An upright in a field cart's frame guides a carriage that rises and falls beside it, and holds it at set heights. It stands between a lower rail and a roof rail whose facing surfaces are 1,420 mm apart; an M8 screw comes through each rail on the post's axis and reaches 17 mm into it. The carriage's plastic slider has two ribs, 4.6 mm wide and 20 mm apart, that reach 3.7 mm into one side. An 8 mm pin enters 6.5 mm deep from the cart's outer side, at eight heights 100 mm apart, the first 432 mm above the lower end, and may put 450 N on its hole over a bump. Boxes and switches are fixed with M5 screws, also 20 mm apart, on several sides and at heights that users may change. It works outdoors; 40 are needed a year, for left and right.

Guide grooves and adjustable fixings on several sides point to slotted profile, sawn to 1,420 mm and anodised. I take the 40 x 40 mm section with two slots a face, 20 mm apart. The slots are 5.3 mm wide at the mouth, which gives the 4.6 mm ribs running play, and they accept M5 slot nuts at any height.

The pin holes lie on the centreline between the slots. They are 8.5 mm, so an 8 mm pin finds them by hand. The outer skin there is 2 mm thick, and 450 N on 8 x 2 mm is 28 MPa, which 6063-T6 bears easily. I drill right through the post, so one part serves both sides of the cart.

The profile's central bore is already the tapping size for M8. Both ends are tapped 22 mm deep for the 17 mm of screw.

The part in CadQuery (millimetres):

```python
"""Inner post. Guides the carriage; the index pins enter its row of holes."""

import cadquery as cq

PROFILE = 40
HALF = PROFILE / 2
ROOF_Z = 1932
POST_TOP = ROOF_Z - PROFILE
SLOT = 10                          # the two 5 mm slots of a face, and the four cores, from the middle
CORE_D, CENTRE_D = 4.2, 6.8        # tapping sizes of M5 and M8
END_TAP = 22                       # depth of the threads in a profile's ends
DUCT_TOP = 472
CARRIAGE_Z = 904
INDEX_PITCH = 100
INDEX_HOLES = 8
INDEX_D = 8.5


def mirrored(points):
    return [*points, *[(x, -y) for x, y in points[::-1]]]


def two_slot_profile(length):
    """Stock profile 40 x 40 with two 5 mm slots a face, four M5 cores and an M8 centre."""
    slot = mirrored([(21, 2.65), (18.2, 2.65), (18.2, 5), (16.6, 5), (13.5, 1.9)])
    void = mirrored([(18, 3.2), (15.7, 3.2), (13.3, 5.6), (8, 5.6), (6.2, 4)])
    profile = (
        cq.Workplane("XY")
        .box(PROFILE, PROFILE, length, centered=(True, True, False))
        .edges("|Z")
        .fillet(2)
    )
    grooves = cq.Workplane("XY").polyline(void).close()
    for side in (-SLOT, SLOT):
        grooves = grooves.polyline([(x, y + side) for x, y in slot]).close()
    grooves = grooves.extrude(length)
    for angle in (0, 90, 180, 270):
        profile = profile.cut(grooves.rotate((0, 0, 0), (0, 0, 1), angle))
    bores = (
        cq.Workplane("XY")
        .circle(CENTRE_D / 2)
        .rarray(2 * SLOT, 2 * SLOT, 2, 2)
        .circle(CORE_D / 2)
        .extrude(length)
    )
    return profile.cut(bores)


def tap_centres(profile, length):
    tap = cq.Workplane("XY").circle(8 / 2).extrude(END_TAP)
    return profile.cut(tap).cut(tap.translate((0, 0, length - END_TAP)))


INNER_POST_L = POST_TOP - DUCT_TOP
INDEX_Z = [CARRIAGE_Z - DUCT_TOP + k * INDEX_PITCH for k in range(INDEX_HOLES)]

post = tap_centres(two_slot_profile(INNER_POST_L), INNER_POST_L)
index_holes = (
    cq.Workplane("YZ", origin=(HALF, 0, 0))
    .pushPoints([(0, z) for z in INDEX_Z])
    .circle(INDEX_D / 2)
    .extrude(-PROFILE)
)

result = post.cut(index_holes)
```
